In a foot-operated pump, the pedal's lever needs a fulcrum that can sway a little while the plunger moves straight. This part is that fulcrum. It also has to stop the pedal at the top of its stroke.

Datum: a fixed 8 mm pin in the pump's iron base. The plunger's axis runs upward, 34 mm to one side of it.
- The base has a slot 13 mm wide round the pin; its floor is 10 mm below the pin's centre.
- The lever's 8 mm pin sits between two plates 12.6 mm apart. With the pedal raised it is 80 mm above the datum and 10.6 mm toward the plunger.
- In that position the part must rest against the plunger's 12 mm round head, which there covers heights from 73 to 99 mm. As the pedal goes down, it must swing clear.
- Pull between the pins: 2.4 kN in normal pumping, 5.1 kN if someone stands on the pedal.
- 3,000 a year.

Between its pins the part is a plain tension bar, √(80² + 10.6²) = 80.7 mm long. I make it 12 mm thick, which fills the slot and the gap between the lever's plates with little play, so it can't tilt on its pins. The shank is 12 mm wide and the eyes 18 mm across. Beside an 8.1 mm hole that leaves 119 mm², so 5.1 kN gives only 43 MPa. The bearing pressure on the pins, 53 MPa, is low too. An eye's 9 mm radius clears the slot's floor by 1 mm.

The stop is a nose at the upper end, with a 6 mm radius, that leans toward the plunger. With the pedal raised it touches the side of the plunger's head about 84 mm above the datum. When the pedal goes down, the upper pin moves away from the plunger and takes the nose with it.

The outline is laser cut from S355 plate, nose included, so the stop costs no extra piece. The two holes are drilled in a jig, because they are bearings and need a truer bore than a laser leaves in 12 mm plate.

The part in CadQuery (millimetres):

```python
"""Link. Along x from its foot; its nose meets the plunger's head, which stops the raised pedal."""

from math import atan2, cos, degrees, hypot, radians, sin
import cadquery as cq


def toward(length, angle):
    """A step in the side view: the angle rises from +x."""
    return cq.Vector(length * cos(radians(angle)), 0, length * sin(radians(angle)))


LINK_PIVOT = (34, 42)
SMALL_PIN = 8
LINK_W = 12
LINK_T = 12
LINK_EYE = 18
LINK_NOSE = 6
PLUNGER_HEAD = 12
PUMP_PIN_Z = 148
PEDAL_RAISED = 48
LEVER = 35
LINK_REACH = cq.Vector(-LINK_PIVOT[0], 0, PUMP_PIN_Z - LINK_PIVOT[1]) + toward(LEVER, -PEDAL_RAISED)

along, nose_x = LINK_REACH.normalized(), LINK_REACH.Length + LINK_NOSE
nose_y = (LINK_PIVOT[0] + nose_x * along.x - PLUNGER_HEAD / 2 - LINK_NOSE) / along.z
eyes = [(0, 0), (LINK_REACH.Length, 0)]

bar = (
    cq.Workplane("XY")
    .center(LINK_REACH.Length / 2, 0)
    .rect(LINK_REACH.Length, LINK_W)
    .extrude(LINK_T)
)
nose = (
    cq.Workplane("XY")
    .center((LINK_REACH.Length + nose_x) / 2, nose_y / 2)
    .slot2D(
        hypot(LINK_NOSE, nose_y) + 2 * LINK_NOSE,
        2 * LINK_NOSE,
        degrees(atan2(nose_y, LINK_NOSE)),
    )
    .extrude(LINK_T)
)
link = (
    bar.union(nose)
    .union(cq.Workplane("XY").pushPoints(eyes).circle(LINK_EYE / 2).extrude(LINK_T))
    .cut(cq.Workplane("XY").pushPoints(eyes).circle(SMALL_PIN / 2 + 0.05).extrude(LINK_T))
)

result = link
```
